A hose feeds the gripper of a robot and has to be held well out from the wrist, turning with the tool. Positions are from the flange's axis and front face; back is toward the robot.
- In front lies the gripper's adapter, of laminate, with a flat back 176 mm across.
- The tool flange, 125 across, fills the middle behind that face. The part must not touch it.
- Two M6 threads in the adapter, open to the back, at radius 76 and 16° to either side of the hose.
- Hose clamp on the back, centred at radius 235: two M6 screws, 60 apart along the radius, reaching 8 mm past the clamp's foot.
- A fixed housing begins 18 mm back. Screw heads are 6 high.
- The hose pulls with up to 150 N, forward or back.
- One per robot.

Everything lies in one plane, so this is a flat plate, laser-cut from S235. At 8 mm thick it gives the clamp's screws their full 8 mm of thread, and with 6 mm heads behind it stays 4 mm off the fixed housing.

With only two screws near one edge, a plain tongue would pry. I carry the plate right round the flange as a ring of 63.5 mm inner and 90 mm outer radius. When the hose pulls back, the ring's far side bears on the adapter: 150 x (235 + 88)/(73 + 88) = 300 N on the two screws together. Pushed forward, the plate pries over the adapter's rim with about 1.5 kN, which two M6 still hold. The ring clears the flange by 1 mm.

The tongue narrows outward. Where it leaves the adapter it is 65 wide and sees 22 N m, about 32 MPa.

The part in build123d (millimetres):

```python
"""Hose arm."""

import math
from collections import namedtuple
from build123d import *

Holes = namedtuple("Holes", "seat spots d depth kind sink", defaults=("clear", None))  # kind: clear, tap, tap through, ream, ream blind, port; sink: a counterbore's diameter and depth
Y = Vector(0, 1, 0)
Z = Vector(0, 0, 1)


def polar(r, angle):
    return r * math.cos(math.radians(angle)), r * math.sin(math.radians(angle))


def pair(pitch):
    return [(-pitch / 2, 0), (pitch / 2, 0)]


CENTRE = [(0, 0)]
PITCH = {3: 0.5, 4: 0.7, 5: 0.8, 6: 1, 8: 1.25, 10: 1.5, 12: 1.75, 16: 2, 20: 2.5}
CLEAR = {3: 3.4, 4: 4.5, 5: 5.5, 6: 6.6, 8: 9, 10: 11, 12: 13.5, 16: 18, 20: 22}
OIL_PLUG, PORT_THREAD = (12, 1.5, 10, 6), 15  # DIN 906 M12 x 1.5: thread, pitch, length, socket
Clamp = namedtuple("Clamp", "bore height pitch")
HOSE_CLAMP = Clamp(38, 23, 60)
TOOL_FLANGE_D = 125


def top(z):
    return Plane.XY.offset(z)


ADAPTER_D = 176
HOSE_ARM_SPOTS, HOSE_ARM_R, HOSE_ARM_T = [polar(76, 90 + a) for a in (-16, 16)], 235, 8
HOSE_ARM_HOLES = Holes(top(0), HOSE_ARM_SPOTS, CLEAR[6], HOSE_ARM_T)
HOSE_ARM_TAPS = Holes(Plane((0, HOSE_ARM_R, -HOSE_ARM_T), Y, -Z), pair(HOSE_CLAMP.pitch), 6, HOSE_ARM_T, "tap through")
CUT = Mode.SUBTRACT


def pad(plane, face, z0, z1, mode=Mode.ADD):
    return extrude(plane.offset(z0) * face, amount=z1 - z0, dir=plane.z_dir, mode=mode)


def circles(d, spots=CENTRE):
    with BuildSketch(mode=Mode.PRIVATE) as sketch:
        with Locations(*spots):
            Circle(d / 2)
    return sketch.sketch


def outline(corners, r=0):
    with BuildSketch(mode=Mode.PRIVATE) as sketch:
        with BuildLine():
            Polyline(*corners, close=True)
        make_face()
        if r:
            fillet(sketch.vertices(), r)
    return sketch.sketch


def boss(plane, d, z0, z1, mode=Mode.ADD, spots=CENTRE):
    return pad(plane, circles(d, spots), z0, z1, mode)


def core_depth(holes):
    return holes.depth + 3 * PITCH[holes.d]


def cut_away(rooms):
    add([one for room in rooms for one in room.solids()], mode=CUT)


def hole_steps(holes):
    """Diameter and depth of each step of a hole."""
    yield holes.d, PORT_THREAD if holes.kind == "port" else holes.depth
    if holes.kind == "port":
        yield holes.d - OIL_PLUG[1], holes.depth
    if holes.kind == "tap":
        yield round(holes.d - PITCH[holes.d] + 0.01, 1), core_depth(holes)
    if holes.sink:
        yield holes.sink


def drill(*patterns):
    cut_away([boss(holes.seat, d, -depth, 1, Mode.PRIVATE, holes.spots) for holes in patterns for d, depth in hole_steps(holes)])


with BuildPart() as arm:
    with BuildSketch():
        Circle(ADAPTER_D / 2 + 2)
        add(outline([(-34, 70), (34, 70), (16, HOSE_ARM_R + 42), (-16, HOSE_ARM_R + 42)], 8))
        Circle(TOOL_FLANGE_D / 2 + 1, mode=CUT)
    extrude(amount=-HOSE_ARM_T)
    drill(HOSE_ARM_HOLES, HOSE_ARM_TAPS)

result = arm.part
```
